We need the plate on top of a swivelling caster fork, 800 a year. Datum: its underside, on the swivel axis.
- Above: a foot plate 200 mm square, underside at 24 mm. Between them sits a needle thrust bearing, 100 × 135 × 6, whose top is at 25 mm.
- Below: a taper roller bearing, cup 47 mm outside and 11.5 mm wide, flush with the datum and pushed upwards by a nut.
- Through the middle: a 25 mm kingpin with a 50 mm collar, underside at 20 mm.
- Fork: two steel channels, 90 × 40 × 6, standing back to back 90 mm apart and centred 25 mm off the axis. They are joined to the underside for good.
- An 8 mm pin drops through the foot plate 75 mm from the axis, and must lock the swivel at every quarter turn.

Vertical load is 13.4 kN at proof, acting 25 mm off the axis. Used outdoors.

The plate has to hold two bearings true to each other and also be welded to a fork. That points to mild steel, turned and bored: a disc 190 mm across and 22 mm thick.

The top recess is 135.5 mm wide and 3 mm deep. The thrust bearing sits in it and still holds the foot plate 2 mm clear. From below, a 46.98 mm bore, 11.5 mm deep, takes the taper bearing's cup with a light press. Between the two a 7.5 mm web remains, bored 41 mm, so the cup has a 3 mm ledge to push against. The web's top is 1 mm below the kingpin's collar.

Four 9 mm holes on a 75 mm radius, drilled in a jig, give the quarter turns. They leave 2.7 mm of metal beside the recess, enough because the lock pin carries no wheel load. The fork's outer corners overhang the disc on one side. The plate is painted after welding, with its seats masked.

The model, in CadQuery:

```python
"""Caster plate."""

import cadquery as cq

CHAMFER = 0.8
FOOT_Z = 335
FOOT_T = 15
THRUST, THRUST_WASHER = (100, 135, 6), 1  # needle thrust bearing AXK 100135 between two washers AS 100135
TAPER = (25, 47, 15)
TAPER_CUP = 11.5
CASTER_D, CASTER_T, CASTER_Z, LOCK_R, LOCK_HOLE = 190, 22, 296, 75, 9
LOCK_HOLES = [(LOCK_R, 0), (0, LOCK_R), (-LOCK_R, 0), (0, -LOCK_R)]

THRUST_Z = FOOT_Z - FOOT_T + THRUST_WASHER - THRUST[2]

plate = (
    cq.Workplane("XY")
    .circle(CASTER_D / 2)
    .extrude(CASTER_T)
    .edges("%CIRCLE")
    .chamfer(CHAMFER)
)

# bearing seats: thrust bearing from the top, taper bearing cup from below
plate = (
    plate.faces(">Z")
    .workplane(origin=(0, 0, 0))
    .cboreHole(TAPER[1] - 6, THRUST[1] + 0.5, CASTER_Z + CASTER_T - THRUST_Z)
    .faces("<Z")
    .workplane(origin=(0, 0, 0))
    .circle((TAPER[1] - 0.02) / 2)
    .cutBlind(-TAPER_CUP)
)
plate = plate.faces("<Z").edges(cq.selectors.RadiusNthSelector(0)).chamfer(0.5)
plate = plate.faces(">Z").edges(cq.selectors.RadiusNthSelector(0)).chamfer(0.5)

plate = (
    plate.faces(">Z")
    .workplane(origin=(0, 0, 0))
    .pushPoints(LOCK_HOLES)
    .hole(LOCK_HOLE)  # for the swivel lock
)

result = plate
```
